240 of these are needed a year, four for each laser cutting cell. Between the last fence post and the portal's leg there is a slot that a person could slip through. A small framed grille, fixed to the post alone, closes it. This part is the frame's top or bottom member; one design serves for both.

- Datum: the face of the post, an 80 mm square steel tube. The leg's cladding is 333 mm away and must not be touched.
- The frame reaches 300 mm out from the post and is 1,050 mm high. An upright of 40 mm square tube closes its free end, flush at the corners and with no open tube ends.
- A 5 mm steel grille, 260 mm long, is joined to the inner side.
- Load: a person falls against the free corner, 1,000 N sideways, and one member must be able to carry it.
- Indoors, painted with the fence.

The member is a short cantilever that has to meet a 40 mm upright, so it is the same tube: S235 box section, 40 x 40 x 3 mm, cut on a saw and welded.

One end is square, to stand on the post's face. The other is mitred at 45 degrees. With the upright mitred too, the corner is flush and both tubes are closed. The long side measures 300 mm and the short side 260, which is the grille's length. The frame's end stays 33 mm from the leg. Turned over, the same piece makes the top and the bottom.

The worst section is at the post. 1,000 N at 300 mm is 300 N m; with a section modulus of 4,660 mm³ that gives about 64 MPa, just over a quarter of the steel's yield point. The grille and the second member share the load, but I don't count on them.

CAD program (build123d, mm):

```python
"""Gap rail. It stands square on the post."""

import math
from build123d import *

GAP_L = 300
GAP_FRAME = (40, 40, 3)


def corners(w, h, at=(0, 0)):
    return [(at[0] + i * w / 2, at[1] + j * h / 2) for i, j in ((1, 1), (-1, 1), (-1, -1), (1, -1))]


def oblong(w, h, r, at=(0, 0)):
    return [(x, y, r) for x, y in corners(w - 2 * r, h - 2 * r, at)]


def outline(lobes, grow=0):
    """A closed line, anticlockwise, round circles (x, y, r) and along their tangents; a negative r is a hollow."""
    lobes = [(Vector(x, y), r + grow) for x, y, r in lobes]
    normals = []
    for (a, ra), (b, rb) in zip(lobes, lobes[1:] + lobes[:1]):
        way, lean = (b - a).normalized(), (ra - rb) / (b - a).length
        normals.append(way * lean + Vector(way.Y, -way.X) * math.sqrt(1 - lean * lean))
    edges = []
    for k, (c, r) in enumerate(lobes):
        come, go, (d, rd) = normals[k - 1], normals[k], lobes[(k + 1) % len(lobes)]
        edges += [Edge.make_tangent_arc(c + come * r, Vector(-come.Y, come.X), c + go * r), Edge.make_line(c + go * r, d + go * rd)]
    return Face(Wire(edges))


def slab(face, z0, z1, on=Plane.XY, mode=Mode.ADD):
    extrude(on.offset(z0) * face, amount=z1 - z0, dir=on.z_dir, mode=mode)


def box_tube(size, z0, z1):
    w, h, wall = size
    slab(outline(oblong(w, h, 2 * wall)) - outline(oblong(w - 2 * wall, h - 2 * wall, wall)), z0, z1)


def mitre(at, angle, away):
    """Saws off a tube's end through z = at, tilted about y."""
    add(Pos(0, 0, at) * Rot(0, angle, 0) * Pos(-400, -400, min(0, away * 800)) * Solid.make_box(800, 800, 800), mode=Mode.SUBTRACT)


GAP_RAIL_L = GAP_L - GAP_FRAME[0] / 2

with BuildPart() as tube:
    box_tube(GAP_FRAME, 0, GAP_RAIL_L + 50)
    mitre(GAP_RAIL_L, -45, 1)

result = tube.part
```
